- Fixes a leg link to the shaft that turns it. One design serves hips and knees: 80 a year.
- Shaft: 30 mm, with a key 8 x 7 x 28 that stands 3 mm out of it. The shaft has a 38 mm collar.
- Datum: the collar's face. The key's middle lies at 30 mm.
- Link plate: aluminium, 10 mm thick, from 60 to 70 mm, with a 40 mm bore and six countersunk M6 holes on a 63 mm circle. The screws enter from the far side, and the key points midway between two of them.
- Bearing: its inner ring begins at 75 mm. A nut beyond it clamps ring, hub and collar together.
- Torque: 150 N m at peak, reversing every stride, 16,000 strides a day.
- No play may be felt at the patient's leg.

Torque that reverses all day would soon hammer a soft keyway loose. The key bears on 20 x 3 mm: 150 / 0.015 = 10 kN, or 167 MPa. That rules out aluminium for long life, so the hub is C45, turned from bar, with the keyway broached right through.

It fills the whole 75 mm between collar and bearing, so the nut clamps it endways and it needs no shoulder of its own. The bore is 30.03 mm. A 52 mm body leaves 7.7 mm of wall over the keyway. Opposite the key an M6 set screw takes up the play in the bore, but not that beside the key. A stock key may be only 7.964 mm wide, and in an 8 mm keyway that leaves 0.036 mm: at a radius of 15 mm it is 1 mm at a cuff 400 mm from the shaft, which the patient would feel. So the keyway is broached to P9, 7.949 to 7.985 mm, and drawn at 7.967 mm. The shaft's designer is asked to narrow the shaft's slot from 8 mm to P9 too. The thinnest key would still have 0.021 mm in the widest keyway, so each key is picked to drive tight into both.

The 76 mm flange is 14 mm thick and tapped right through for six M6 screws. Each carries 150 / (6 x 0.0315) = 800 N across its axis. Beyond the flange a 39.97 mm nose centres the link plate, so the screws needn't, and goes on 5 mm to meet the bearing's ring.

The model, in CadQuery:

```python
"""Joint hub. z runs along the shaft toward the nut, with the collar's face at z = -86; the key points along +x."""

import cadquery as cq

LEAD_IN = 0.5
LINK_T = 10
LINK_STEP = 16
LINK_GAP = 95
LINK_X = (-LINK_STEP - LINK_T - LINK_GAP, -LINK_STEP - LINK_T)  # between a link's plates
JOINT_BEARING = (30, 62, 16, 5)  # 6206 NR
SHAFT_D = 30
SHAFT_BORE = 30.03
COLLAR_Z = (-104, -86)
KEY = (8, 7, 28, 4)
HUB_D, HUB_FLANGE_D, HUB_FLANGE_T, HUB_NOSE_D, HUB_SET_Z = 52, 76, 14, 40, -70
HUB_SCREWS = (63, 6)  # pitch diameter, count

HUB_Z = (COLLAR_Z[1], JOINT_BEARING[3] - JOINT_BEARING[2])
KEYWAY_RISE = 3.3  # DIN 6885 hub depth for 8 x 7
KEYWAY_W = KEY[0] - 0.033  # the middle of P9, 7.949 to 7.985; the key is picked to drive tight

flange = (LINK_X[1] - HUB_FLANGE_T, LINK_X[1])
hub_r, flange_r, nose_r, bore_r = HUB_D / 2, HUB_FLANGE_D / 2, (HUB_NOSE_D - 0.03) / 2, SHAFT_BORE / 2

# A turned body about z, with its end edges broken
hub = (
    cq.Workplane("XZ")
    .polyline([
        (hub_r - LEAD_IN, HUB_Z[0]),
        (hub_r, HUB_Z[0] + LEAD_IN),
        (hub_r, flange[0]),
        (flange_r, flange[0]),
        (flange_r, flange[1]),
        (nose_r, flange[1]),
        (nose_r, HUB_Z[1] - LEAD_IN),
        (nose_r - LEAD_IN, HUB_Z[1]),
        (bore_r + LEAD_IN, HUB_Z[1]),
        (bore_r, HUB_Z[1] - LEAD_IN),
        (bore_r, HUB_Z[0] + LEAD_IN),
        (bore_r + LEAD_IN, HUB_Z[0]),
    ])
    .close()
    .revolve(360, (0, 0, 0), (0, 1, 0))
)

keyway = cq.Workplane("XY", origin=(0, 0, HUB_Z[0])).box(
    SHAFT_D / 2 + KEYWAY_RISE, KEYWAY_W, HUB_Z[1] - HUB_Z[0], centered=(False, True, False)
)

# Threads are drawn at their major diameter
flange_screws = (
    cq.Workplane("XY", origin=(0, 0, flange[0]))
    .polarArray(HUB_SCREWS[0] / 2, -90, 360, HUB_SCREWS[1])
    .circle(6 / 2)
    .extrude(HUB_FLANGE_T)
)
set_screw = cq.Workplane("YZ", origin=(-HUB_D / 2, 0, HUB_SET_Z)).circle(6 / 2).extrude(HUB_D / 2)

result = hub.cut(keyway).cut(flange_screws).cut(set_screw)
```
